- End washer under an M4 button screw, 10 mm long, in three places of a robot: one gear and two camera brackets.
- Gear: bore 12 mm, its mouth chamfered 0.5 mm, with a 4 mm key whose corners reach 7.8 mm from the centre. The shaft ends 0.5 mm inside the gear's face. A fixed wall stands 8 mm from that face, and the screw's head is 2.2 mm high.
- Camera brackets: 4 mm plate with a D-shaped hole of 12.25 mm on a 12 mm shaft that ends flush. Its thread is 9 mm deep.
- It must keep gear, key and bracket from sliding off under vibration; it carries no torque.
- One place is greased, two are in the rain.
- 180 a year.

One washer serves all three places, so the wet ones choose the material: stainless 303, which also turns easily from bar.

The outside is 17 mm. After the 0.5 mm chamfers, the flat face is 16 mm across. That covers the key's corners and bears on a ring 1.5 mm wide round the gear's chamfered bore, and 1.9 mm wide round the bracket's hole. A standard M4 washer, 9 mm across, would drop into either.

It has to bridge the gap over the shaft's end without dishing, so I make it 2.5 mm thick. With the screw's head it stands 4.7 mm off the gear and clears the wall by 3.3. The screw still has 7 mm of thread in the motor's shaft and 7.5 in the camera's, where it does not bottom. The hole is 4.5 mm.

The part in CadQuery (millimetres):

```python
"""Gear washer."""

import cadquery as cq

LEAD_IN = 0.5  # chamfer on the edges of the rim and of the hole

result = (
    cq.Workplane("XY")
    .circle(17 / 2)
    .circle(4.5 / 2)
    .extrude(2.5)
    .edges("%CIRCLE")
    .chamfer(LEAD_IN)
)
```
